- Turns the rubber-covered roller that pulls film through the machine, at up to 200 rpm.
- Datum: inner face of the front side plate, z along the shaft. The plates are 15 thick and 520 apart.
- Roller: 100 across, from z = 10 to 510, bore 19.96, pressed on; 5.2 kg.
- Front bearing: 6004, bore 20, from z = -27 to -15, under a closed cap with its floor at z = -29.
- Rear end: a gear motor's hollow shaft, bore 20, from z = 536 to 629, with a keyway for a 6 x 6 x 28 key centred at z = 589. The gear motor's bearings carry this end.
- Torque: 23 N m steady, 60 peak. A nip roller presses with 420 N.
- One per line, 12 a year.

Bearing, roller and motor all have 20 mm bores, so the shaft is one plain diameter, 657 long, from z = -28 to 629. Without shoulders the roller can go on from an end. Chamfers lead the fits in.

A roller bored 19.96 can't be pressed on, though. It is 0.04 tight over 500: even an aluminium core with a 5 mm wall would grip with about 43 MPa, and at a friction of 0.15 pressing takes 0.15 x 43 x π x 20 x 500 = 200 kN, while the shaft yields at about 75 kN. So the roller's designer is asked for a bore of 20.03 to 20.05 instead. The roller then slides on over the plain 20, and is bonded with retaining compound over 50 at each end. There 60 N m asks only 1 MPa of the bond.

The nip and the roller's weight make 471 N at most. The film's pull adds up to 60 / 0.05 = 1200 N at peak torque, 1671 N in all. Spread over the roller's 500, with supports about 600 apart, that is 1671 x (0.6 / 4 - 0.5 / 8) = 146 N m, or 186 MPa, even if the roller adds no stiffness. The 60 N m peak gives 38 MPa in torsion in the full section. Together they make 197 MPa, and 303 yields at about 240. At the steady 23 N m the load is 931 N and the bending 104 MPa. It reverses at every turn, and a ground 303 shaft of this size endures about 200 MPa of that.

The key seat is 3.5 deep. At 60 N m the key pushes with 6000 N on 22 x 3.5 mm, 78 MPa, which 303 carries.

The shaft is turned from 21 mm bar and ground to 20, because one surface must suit a bearing, the roller's bond and a sliding fit in the motor. Stainless won't rust near the film.

The part in FreeCAD (millimetres):

```python
"""Pull shaft."""

import FreeCAD as App
import Part
from FreeCAD import Vector

SHAFT_D = 20
FILM_UNIT_W = 520
DRIVE_L = 80
KEY, DRIVE_KEY_Z = (6, 28), 54  # DIN 6885 parallel key, wide and long, and its middle in a drive's hollow shaft
FILM_SIDE_T = 15
PULL_KEY_Z = FILM_UNIT_W + FILM_SIDE_T + DRIVE_KEY_Z


def stepped(start, d, end, lead=0.5):
    """A shaft along z from start to end, with a lead-in chamfer at each end."""
    shaft = Part.makeCylinder(d / 2, end - start, Vector(0, 0, start))
    rims = [e for e in shaft.Edges if isinstance(e.Curve, Part.Circle)]
    return shaft.makeChamfer(lead, rims)


def key(shaft, size, middle):
    """A parallel key on the +x side of a shaft along z, or its seat."""
    wide, long = size
    x = shaft / 2 - wide / 2 - 0.5
    r = wide / 2
    low, high = middle - long / 2 + r, middle + long / 2 - r
    a, b = Vector(x, -r, low), Vector(x, r, low)
    c, d = Vector(x, r, high), Vector(x, -r, high)
    outline = Part.Wire([
        Part.Arc(a, Vector(x, 0, low - r), b).toShape(),
        Part.LineSegment(b, c).toShape(),
        Part.Arc(c, Vector(x, 0, high + r), d).toShape(),
        Part.LineSegment(d, a).toShape(),
    ])
    return Part.Face(outline).extrude(Vector(wide, 0, 0))


# one ground diameter: a roller bored 20.03 to 20.05, as asked for, slides on and is bonded
shaft = stepped(-FILM_SIDE_T - 13, SHAFT_D, FILM_UNIT_W + FILM_SIDE_T + DRIVE_L + 14)
result = shaft.cut(key(SHAFT_D, KEY, PULL_KEY_Z))
Part.show(result)
```
